Beside the drive housing of a linear module, a plate carries the servo motor and slides with it, 5 mm toward the drive shaft for fitting the reduction belt and 1 mm away for tension. In mm from the drive shaft toward the motor and across, one face meets the housing's M5 threads at (-20, ±28.5) and (27, ±28.5), a bearing ring of 35 that stands 2 proud and must be held in, a 21 mm spacer on the shaft, a 6 mm pin at 27, and the motor at 71.9 (pilot 50 x 3, M5 on a 70 circle). The other carries, on M4, a bearing bridge at (61.9 and 81.9, ±27.5), a jack block at (41, ±8), and a guard 140 x 72, centred at 34, with posts at (41, ±28.5). The belt pulls 450 N, and its large pulley turns 7 from the housing; dry air, 400 a year.

Housing and motor lie against the same face, so a flat plate can carry the motor and slide on the housing. I mill it from 6061-T6 flat bar and bore the motor's pilot in the set-up that faces its seat, which keeps the motor square.

It is 6 mm thick, 1 mm short of the large pulley, and the motor's M5 threads use all of that. Its outline of 140 x 72 mm closes the guard's open side.

Four slots, 5.5 mm wide, give the screws 6 mm of travel, set off-centre to allow 5 mm in and 1 mm out. A recess 2 mm deep and 35.1 mm wide slides on the bearing's ring: it guides the plate, and its floor holds the ring in. A slot 28 mm wide passes the shaft and spacer in every position.

Another slot, 7 mm wide, lets the pin through, so that a screw in the jack block can push the plate away from it. The M4 threads for bridge, block and guard go right through.

The model, in FreeCAD:

```python
"""Motor plate. The origin is on the drive shaft's axis, in the face that lies on the housing."""

import math

import FreeCAD as App
import Part
from FreeCAD import Vector

CLEAR = {3: 3.4, 4: 4.5, 5: 5.5, 6: 6.6}
SEAT_LEAD_IN = 0.3
BOLT_CIRCLE = 70  # servo 60 flange
BOLT_SQUARE = BOLT_CIRCLE * math.sin(math.radians(45))
CAP_PILOT = 2
CAP_PLAY, RING_ROOM = 0.1, 28  # clears the bearing's inner ring and the spacer
HTD_3M = dict(pitch=3, line=0.38, tooth=(1.7, 1.15), groove=(1.9, 1.2), tip=0.3, back=1.25)
LARGE_TEETH = 64
SMALL_TEETH = 32
REDUCTION_TEETH = 97
LARGE_R, SMALL_R = (teeth * HTD_3M["pitch"] / (2 * math.pi) for teeth in (LARGE_TEETH, SMALL_TEETH))
SHAFT_BEARING = dict(bore=15, outside=35, width=11, inner_ring=21.4)  # 6202
REDUCTION_SPANS = REDUCTION_TEETH * HTD_3M["pitch"] - math.pi * (LARGE_R + SMALL_R)
CENTRES = (REDUCTION_SPANS + math.sqrt(REDUCTION_SPANS ** 2 - 8 * (LARGE_R - SMALL_R) ** 2)) / 4
PILOT_D = 50
GUARD_L = 140
GUARD_W = 72
MOTOR_PLATE_T = 6
MOTOR_PLATE_BEVEL = 1
GUARD_MID = (GUARD_L - GUARD_W) / 2  # from the drive shaft
GUARD_SCREW_AT, GUARD_SCREW_PITCH = 41, 57  # from the drive shaft; one above the other
SLIDE_IN, SLIDE_OUT = 5, 1  # the motor plate's travel; the belt is fitted with it slid in
PLATE_SLIDE, SLOT_SHIFT = SLIDE_IN + SLIDE_OUT, (SLIDE_IN - SLIDE_OUT) / 2
PLATE_HOLES, PLATE_HOLES_AT = (47, 57), 3.5  # M5, where a key passes the fitted belt; their middle from the drive shaft
JACK_PIN_AT = 27
JACK_PIN_SLOT = 7
JACK_BLOCK_AT = 41
JACK_BLOCK_HOLES = 16
BRIDGE_HOLES = (20, 55)
BOTH = (-1, 1)


def four(wide, long, u=0, v=0):
    """The corners of a rectangle about (u, v)."""
    return [(u + i * wide / 2, v + j * long / 2) for i in BOTH for j in BOTH]


BOLTS = four(BOLT_SQUARE, BOLT_SQUARE)
PLATE_SLOTS = four(*PLATE_HOLES, PLATE_HOLES_AT + SLOT_SHIFT)
JACK_BLOCK_SCREWS = [(JACK_BLOCK_AT, s * JACK_BLOCK_HOLES / 2) for s in BOTH]
BRIDGE_FEET = four(*BRIDGE_HOLES, CENTRES)
GUARD_SCREWS = [(GUARD_SCREW_AT, s * GUARD_SCREW_PITCH / 2) for s in BOTH]


def slot(x, y, travel, width, depth):
    """A slot along x about (x, y), from z = 0 up; travel is between the centres of its ends."""
    r = width / 2
    left, right = x - travel / 2, x + travel / 2
    a, b = Vector(left, y - r, 0), Vector(right, y - r, 0)
    c, d = Vector(right, y + r, 0), Vector(left, y + r, 0)
    outline = Part.Wire([
        Part.LineSegment(a, b).toShape(),
        Part.Arc(b, Vector(right + r, y, 0), c).toShape(),
        Part.LineSegment(c, d).toShape(),
        Part.Arc(d, Vector(left - r, y, 0), a).toShape(),
    ])
    return Part.Face(outline).extrude(Vector(0, 0, depth))


def drill(shape, points, d, depth):
    for x, y in points:
        shape = shape.cut(Part.makeCylinder(d / 2, depth, Vector(x, y, 0)))
    return shape


plate = Part.makeBox(GUARD_L, GUARD_W, MOTOR_PLATE_T, Vector(GUARD_MID - GUARD_L / 2, -GUARD_W / 2, 0))
corners = [e for e in plate.Edges if abs(e.CenterOfMass.z - MOTOR_PLATE_T / 2) < 1e-4]
plate = plate.makeChamfer(MOTOR_PLATE_BEVEL, corners)
plate = plate.cut(slot(SLOT_SHIFT, 0, PLATE_SLIDE, RING_ROOM, MOTOR_PLATE_T))
plate = plate.cut(slot((JACK_PIN_AT + SLIDE_IN) / 2, 0, JACK_PIN_AT + SLIDE_IN, JACK_PIN_SLOT, MOTOR_PLATE_T))
for x, y in PLATE_SLOTS:
    plate = plate.cut(slot(x, y, PLATE_SLIDE, CLEAR[5], MOTOR_PLATE_T))

# the recess slides on the bearing's outer ring
plate = plate.cut(slot(SLOT_SHIFT, 0, PLATE_SLIDE, SHAFT_BEARING["outside"] + CAP_PLAY, CAP_PILOT))

plate = drill(plate, [(CENTRES, 0)], PILOT_D, MOTOR_PLATE_T)  # servo 60 input: pilot H7 and four M5
plate = plate.cut(Part.makeCone(PILOT_D / 2 + SEAT_LEAD_IN, PILOT_D / 2, SEAT_LEAD_IN, Vector(CENTRES, 0, 0)))
plate = drill(plate, [(CENTRES + x, y) for x, y in BOLTS], 5, MOTOR_PLATE_T)
plate = drill(plate, GUARD_SCREWS + JACK_BLOCK_SCREWS + BRIDGE_FEET, 4, MOTOR_PLATE_T)  # M4

result = plate
Part.show(result)
```
